Shielding gas at about 0.2 bar must not leak back along the wire liner where it enters a robot's torch socket, and this part squeezes the O-ring that seals it. From the socket's end face, a plain 8.6 mm nose runs 2 mm, then an M10 × 1 thread 4.5 mm, and a 22 mm shoulder stands 8 mm back; in the face is a pocket 6.4 mm across and 1.3 mm deep for an O-ring of 3.7 × 1.5 mm round the 3.9 mm liner. The fitter tightens it by hand inside the feeder when the liner is changed, and 1,000 a year are needed.

At 0.2 bar the O-ring needs a light, even squeeze, not force. I let the nut's flat floor stop on the socket's end face. The 1.5 mm cord should then be pressed into a 1.3 mm pocket every time, however hard the fitter turns.

At 6.4 mm across, the pocket is too small for that. It leaves about 26 mm³ round the liner, and the ring is 29 mm³ of rubber, which gives way but doesn't shrink: the surplus holds the floor off the face, or is forced out along the liner. So I've asked the socket's designer to open the pocket to 7 mm across. That gives the ring 34.5 mm³ at the same depth, and leaves the nose a wall of 0.8 mm. With that room the floor seats on the face, and the nut itself needs no change.

The floor is 3 mm thick with a 4.5 mm hole. That passes the liner with 0.3 mm all round, too little for the ring to squeeze out through once its pocket has that room.

Behind the floor a 9 mm recess clears the plain nose, and M10 × 1 follows with about 3.8 mm engaged, ample for finger force. The nut ends 5.8 mm behind the face, 2.2 mm short of the shoulder, so it can't bottom there first.

It is a plain round nut, 15 mm across and 8.8 mm long, turned from brass bar and tapped. With hand tightening it needs no spanner flats.

CAD program (build123d, mm):

```python
"""Liner nut, drawn in place on the torch socket: the socket's end face is at z = -50, and its shoulder lies toward +z."""

import math
from collections import namedtuple
from build123d import *

WAYS = {"+X": ((1, 0, 0), (0, 1, 0)), "-X": ((-1, 0, 0), (0, 1, 0)), "+Y": ((0, 1, 0), (1, 0, 0)),
        "-Y": ((0, -1, 0), (1, 0, 0)), "+Z": ((0, 0, 1), (1, 0, 0)), "-Z": ((0, 0, -1), (1, 0, 0))}
Turned = namedtuple("Turned", "outer inner edge", defaults=(None, 0.3))  # outlines as (radius, z), and the chamfer of the edges


def facing(way, x=0, y=0, z=0):
    """A frame at a point, with its z along the way named."""
    return Location(Plane((x, y, z), x_dir=WAYS[way][1], z_dir=WAYS[way][0]))


def stepped(z, *runs):
    """An outline from z on: (d, up to z) for a cylinder, (d0, d1, up to z) for a cone."""
    points = []
    for run in runs:
        points += [p for p in ((run[0] / 2, z), (run[-2] / 2, run[-1])) if p not in points[-1:]]
        z = run[-1]
    return points


HERE = Location()
LINER_NUT, LINER_NUT_THREAD = Turned(stepped(-53, (15, -44.2)), stepped(-53, (4.5, -50), (9, -44.2))), (10, 1, -48.5, -44.2)


def rounded_path(corners):
    """A closed outline as segments: (start, end) for a line, (start, middle, end, centre) for a corner's arc."""
    turns = []
    for before, here, after in zip([corners[-1], *corners], corners, [*corners[1:], corners[0]]):
        p = Vector(*here[:2])
        if len(here) == 2:
            turns.append((p, p, p, None))
            continue
        u, v = (Vector(*before[:2]) - p).normalized(), (Vector(*after[:2]) - p).normalized()
        half, inward = math.acos(u.dot(v)) / 2, (u + v).normalized()
        centre = p + inward * (here[2] / math.sin(half))
        turns.append((p + u * (here[2] / math.tan(half)), centre - inward * here[2], p + v * (here[2] / math.tan(half)), centre))
    path = []
    for turn, following in zip(turns, [*turns[1:], turns[0]]):
        if turn[3] is not None:
            path.append(turn)
        if (following[0] - turn[2]).length > 1e-6:
            path.append((turn[2], following[0]))
    return path


def outline(shape, at=HERE):
    """A sketch of a circle (x, y, d), or of corners (x, y[, radius])."""
    if isinstance(shape, tuple):
        face = Face(Wire.make_circle(shape[2] / 2, Plane(shape[:2], x_dir=(1, 0, 0))))
    else:
        face = Face(Wire([Edge.make_line(*s) if len(s) == 2 else Edge.make_three_point_arc(*s[:3]) for s in rounded_path(shape)]))
    return (face if face.normal_at().Z > 0 else -face).moved(at)


def pad(shape, z0, z1, at=HERE, mode=Mode.ADD, taper=0):
    """Extrudes an outline from z0 to z1."""
    extrude(outline(shape, at * Pos(0, 0, z0)), z1 - z0, taper=taper, mode=mode)


def half_section(piece):
    """The closed half section of a turned piece, with its square outside edges broken."""
    inner = piece.inner or [(0, piece.outer[0][1]), (0, piece.outer[-1][1])]
    ring, points = [Vector(*p) for p in (*piece.outer, *inner[::-1])], []
    for before, p, after in zip([ring[-1], *ring], ring, [*ring[1:], ring[0]]):
        u, v = p - before, after - p
        square = u.normalized().cross(v.normalized()).Z > 0.999
        if piece.edge and p.X > 0 and square and min(u.length, v.length) > 2.2 * piece.edge:
            points += [p - u.normalized() * piece.edge, p + v.normalized() * piece.edge]
        else:
            points.append(p)
    return [(round(p.X, 4), round(p.Y, 4)) for p in points]


def turn(profile, at=HERE, mode=Mode.ADD):
    """Revolves a turned piece's section, or corners (radius, z[, fillet]), about z."""
    corners = half_section(profile) if isinstance(profile, Turned) else profile
    revolve(outline(corners, at * facing("-Y")), Axis(at), mode=mode)


with BuildPart() as nut:
    turn(LINER_NUT)
    pad((0, 0, LINER_NUT_THREAD[0]), *LINER_NUT_THREAD[2:], mode=Mode.SUBTRACT)

result = nut.part
```
